This part roofs a racing quadcopter's electronics bay. Datum in mm: centre of the lower plate's top face, nose to +y.
- Arm roots, 15 wide, at x ±17.8, y ±54, pointing outward 25° from crosswise. Their tops lie on an arc of radius 177, crown 25.8 high at y 0. Three M2.5 screws each, 3.9 from the root's centre at 90°, 180° and 270° to the arm. Thrust pushes each top inward with 50 N.
- Camera bracket, 18.5 wide, and camera rise through the roof from y 55.5 forward; tilted, the camera, 14 wide, and its plug reach back to y 49.
- SMA antenna socket: thread 6.35, hexagon 8, at y -4.4, z 36.2, leaning back 49.5°.
- Two 3 mm aerial tubes from x ±3.05, y -61, z 23.5, rising aft at 36.7°, splayed 9.7°; 1.1 mm aerials enter from below.
- Propeller circles: radius 63.5 about x ±85.8, y ±85.7.
- 100 a year; 60 °C in storage.

The arm roots give the underside its shape: one arc of 177 mm radius that beds on all four. The plate is 4 mm thick PETG, printed crown up on supports, because the arch has no flat face to lie on. Its outline is 50 mm wide at the ends and 40 at the waist, and clears the propeller circles by 6.4 mm.

A notch 21 mm wide runs back to y 45.5 and leaves 1.25 mm on each side of the bracket.

The antenna socket needs a flat face at its own angle, so a boss grows out of the arch. Its wall is 2.4 mm, with a hexagonal recess behind it that keeps the socket from turning while its nut is tightened.

In the tail block each tube has a seat 3.1 wide and 6.5 deep, drilled to size. The bore then narrows to 2 mm, which stops the tube, and a funnel below leads the aerial in. Screw heads lie in seats 0.8 deep. Four shallow grooves run along the top.

The model, in FreeCAD:

```python
"""Upper plate. Built with the deck, the lower plate's top face, at z = 0."""

import math
import FreeCAD as App
import Part
from FreeCAD import Vector

PLATE_L, PLATE_W, PLATE_T = 140, 50, 4
WAIST = 40
PAD_T = 3
TAPE_T = 1
DECK = TAPE_T + PAD_T + PLATE_T  # the deck's height in the whole quadcopter; of the places built on it, only x and y are used here
ARCH_R, CROWN = 177, 25.8  # underside of the upper plate: its radius, and its height over the deck
NOTCH_W, NOTCH_Y = 21, 56
GROOVE_R, GROOVE_DEEP = 1.5, 1.3
GROOVES = [(16.6, 20.3, 41.3), (11.8, 15.5, 42)]  # x at the waist, x and y at the ends
ROOT_X = 17.8
ROOT_Y = 54
SWEEP = 25
SCREW_R, SCREW_TURNS = 3.9, (90, 180, 270)
ARM_CLEAR = 2.8
HEAD_SEAT_D = 5.2
HEAD_SINK = 0.8
CORNERS = [(1, -1), (1, 1), (-1, 1), (-1, -1)]  # rotors 1 to 4: rear right, front right, front left, rear left
MAST_Y, MAST_Z, MAST_LEAN = -4.4, 36.2, 49.5
SMA_HOLE = 6.5
SMA_AF = 8
SMA_WALL = 2.4
BOSS = [(-14, 52, 5), (-6, 45.8, 5), (0, 41.2, 5.1), (6, 36.5, 5.3), (12, 32.6, 5.8), (18, 29.9, 6.6), (24, 27.7, 7.5)]  # y, height, half width of the top
BLOCK = [(-69, 29.8, 6), (-62, 28.6, 6.1), (-56, 27.5, 6.3), (-50, 26.4, 6.7), (-44, 25.6, 7.3), (-38, 25.3, 8.1)]
BOSS_FOOT, BOSS_BLEND = 10.1, 4
AERIAL_X, AERIAL_Y, AERIAL_Z, AERIAL_RISE, AERIAL_SPLAY = 3.05, -61, 23.5, 36.7, 9.7
AERIAL_BORE = 2
AERIAL_IN = 6.5
AERIAL_SEAT = 3.1
X, Y, Z = Vector(1, 0, 0), Vector(0, 1, 0), Vector(0, 0, 1)


def polar(r, angle):
    return r * math.cos(math.radians(angle)), r * math.sin(math.radians(angle))


def arch(y, over=0):
    """Height over the deck of the upper plate's underside, or of a face that lies `over` above it."""
    return CROWN - ARCH_R + math.sqrt((ARCH_R + over) ** 2 - y * y)


def arm_place(sx, sy):
    heading = math.degrees(math.atan2(sy * polar(1, SWEEP)[1], sx * polar(1, SWEEP)[0]))
    return App.Placement(Vector(sx * ROOT_X, sy * ROOT_Y, DECK), App.Rotation(Z, heading))


def aerial_place(side):
    """Origin at the tube's mouth in the tail block, z along the tube; heights from the deck."""
    turn = App.Rotation(X, 90 - AERIAL_RISE) * App.Rotation(Y, side * AERIAL_SPLAY)
    return App.Placement(Vector(side * AERIAL_X, AERIAL_Y, AERIAL_Z), turn)


ROOT_HOLES = [polar(SCREW_R, turn) for turn in SCREW_TURNS]
ARM_SCREWS = [arm_place(*corner).multVec(Vector(x, y, 0)) for corner in CORNERS for x, y in ROOT_HOLES]
MAST = App.Placement(Vector(0, MAST_Y, MAST_Z), App.Rotation(X, MAST_LEAN))
END_Y = (PLATE_L - PLATE_W) / 2


def arc(a, b, c):
    return Part.Arc(Vector(*a), Vector(*b), Vector(*c)).toShape()


def bezier(*poles):
    curve = Part.BezierCurve()
    curve.setPoles([Vector(*pole) for pole in poles])
    return curve.toShape()


def plate_outline(inset=0):
    """Round ends joined by a hollow arc on each side."""
    r, half = PLATE_W / 2 - inset, WAIST / 2 - inset
    hollow = (END_Y ** 2 + half ** 2 - r ** 2) / (2 * (r - half))
    x, y = (half + hollow) * r / (hollow + r), END_Y * hollow / (hollow + r)
    edges = []
    for s in (1, -1):
        edges.append(arc((s * x, -s * y, 0), (s * half, 0, 0), (s * x, s * y, 0)))
        edges.append(arc((s * x, s * y, 0), (0, s * (END_Y + r), 0), (-s * x, s * y, 0)))
    return Part.Face(Part.Wire(edges))


def under_arch(over=0):
    """All that lies under the arch, with the deck at z = 0."""
    end = arch(80, over)
    top = arc((-40, -80, end), (-40, 0, arch(0, over)), (-40, 80, end))
    rest = Part.makePolygon([Vector(-40, 80, end), Vector(-40, 80, -1), Vector(-40, -80, -1), Vector(-40, -80, end)])
    return Part.Face(Part.Wire([top] + rest.Edges)).extrude(Vector(80, 0, 0))


def hump(rows, face, edge_r):
    """A ramp with hollow flanks that grows out of the upper plate and ends at the plane `face`, blended all round."""
    block = Part.makeBox(80, 80, 80, Vector(-40, -40, -80)).transformed(face.toMatrix())
    behind = under_arch(PLATE_T - 0.15).fuse(block).removeSplitter()
    across = [e for e in behind.Edges if e.BoundBox.XLength > 79]
    corner = min(across, key=lambda e: e.CenterOfMass.distanceToPoint(face.Base))
    behind = behind.makeFillet(BOSS_BLEND, [corner])

    sections = []
    for y, top, half in rows:
        foot = min(arch(y, PLATE_T) - 0.15, top - 0.3)
        tall = top - foot
        flare = BOSS_FOOT - half
        rim = [(half - 1.4, top), (half, top), (half + 0.1 * flare, top - 0.16 * tall)]
        flank = [rim[-1], (half + 0.45 * flare, foot + 0.35 * tall), (half + 0.55 * flare, foot + 0.04 * tall), (BOSS_FOOT, foot)]
        edges = [Part.makeLine(Vector(1.4 - half, y, top), Vector(half - 1.4, y, top))]
        edges.append(bezier(*[(x, y, z) for x, z in rim]))
        edges.append(bezier(*[(x, y, z) for x, z in flank]))
        edges += Part.makePolygon([
            Vector(BOSS_FOOT, y, foot),
            Vector(BOSS_FOOT, y, foot - 1),
            Vector(-BOSS_FOOT, y, foot - 1),
            Vector(-BOSS_FOOT, y, foot),
        ]).Edges
        edges.append(bezier(*[(-x, y, z) for x, z in reversed(flank)]))
        edges.append(bezier(*[(-x, y, z) for x, z in reversed(rim)]))
        sections.append(Part.Wire(edges))
    ramp = Part.makeLoft(sections, True, False, False, 8)
    ramp = ramp.common(behind)
    origin = Part.Vertex(face.Base)
    end = min(ramp.Faces, key=lambda f: f.distToShape(origin)[0])
    ramp = ramp.makeFillet(edge_r, sorted(end.Edges, key=lambda e: e.CenterOfMass.z)[-5:])
    return ramp.common(plate_outline(1).extrude(Vector(0, 0, 3 * CROWN)))


tail_face = App.Placement(Vector(0, AERIAL_Y, AERIAL_Z), App.Rotation(X, 90 - AERIAL_RISE))
plate = plate_outline().extrude(Vector(0, 0, 2 * CROWN))

# camera notch
r = NOTCH_W / 2
notch_end = arc((-r, NOTCH_Y, 0), (0, NOTCH_Y - r, 0), (r, NOTCH_Y, 0))
notch_sides = Part.makePolygon([Vector(r, NOTCH_Y, 0), Vector(r, NOTCH_Y + 20, 0), Vector(-r, NOTCH_Y + 20, 0), Vector(-r, NOTCH_Y, 0)])
notch = Part.Face(Part.Wire([notch_end] + notch_sides.Edges))
plate = plate.cut(notch.extrude(Vector(0, 0, 2 * CROWN)))

plate = plate.common(under_arch(PLATE_T))
top_face = max(plate.Faces, key=lambda f: f.CenterOfMass.z)
plate = plate.makeFillet(0.6, top_face.Edges)
plate = plate.fuse(hump(BOSS, MAST, 0.8)).removeSplitter()
plate = plate.fuse(hump(BLOCK, tail_face, 0.5)).removeSplitter()
plate = plate.cut(under_arch())

lift = PLATE_T + GROOVE_R - GROOVE_DEEP
for side in (1, -1):
    for waist, x, y in GROOVES:
        ends = [(side * x, s * y, arch(y, lift)) for s in (-1, 1)]
        path = arc(ends[0], (side * waist, 0, arch(0, lift)), ends[1])
        profile = Part.makeCircle(GROOVE_R, Vector(*ends[0]), path.tangentAt(path.FirstParameter))
        plate = plate.cut(Part.Wire([path]).makePipeShell([Part.Wire([profile])], True, False))
        for end in ends:
            plate = plate.cut(Part.makeSphere(GROOVE_R + 0.05, Vector(*end)))

for screw in ARM_SCREWS:
    seat = Vector(screw.x, screw.y, arch(screw.y, PLATE_T) - HEAD_SINK)
    plate = plate.cut(Part.makeCylinder(HEAD_SEAT_D / 2, PLATE_T, seat))
    plate = plate.cut(Part.makeCylinder(ARM_CLEAR / 2, 3 * PLATE_T, seat - Vector(0, 0, 1.5 * PLATE_T)))

sma_hole = Part.makeCylinder(SMA_HOLE / 2, 2 * SMA_WALL + 2, Vector(0, 0, -SMA_WALL - 1))
plate = plate.cut(sma_hole.transformed(MAST.toMatrix()))
# keeps the SMA socket's hexagon from turning
hex_r = (SMA_AF / 2 + 0.15) / math.cos(math.radians(30))
hexagon = [Vector(*polar(hex_r, 60 * i), -SMA_WALL) for i in range(6)]
socket = Part.Face(Part.makePolygon(hexagon + hexagon[:1])).extrude(Vector(0, 0, -25))
plate = plate.cut(socket.transformed(MAST.toMatrix()))

for side in (1, -1):
    place = aerial_place(side).toMatrix()
    seat = Part.makeCylinder(AERIAL_SEAT / 2, 2 * AERIAL_IN, Vector(0, 0, -AERIAL_IN))
    bore = Part.makeCylinder(AERIAL_BORE / 2, 16, Vector(0, 0, -16))
    # a funnel leads the aerial in
    funnel = Part.makeCone(AERIAL_BORE / 2 + 1, AERIAL_BORE / 2, 5, Vector(0, 0, -AERIAL_IN - 1 - 5))
    for tool in (seat, bore, funnel):
        plate = plate.cut(tool.transformed(place))

result = plate
Part.show(result)
```
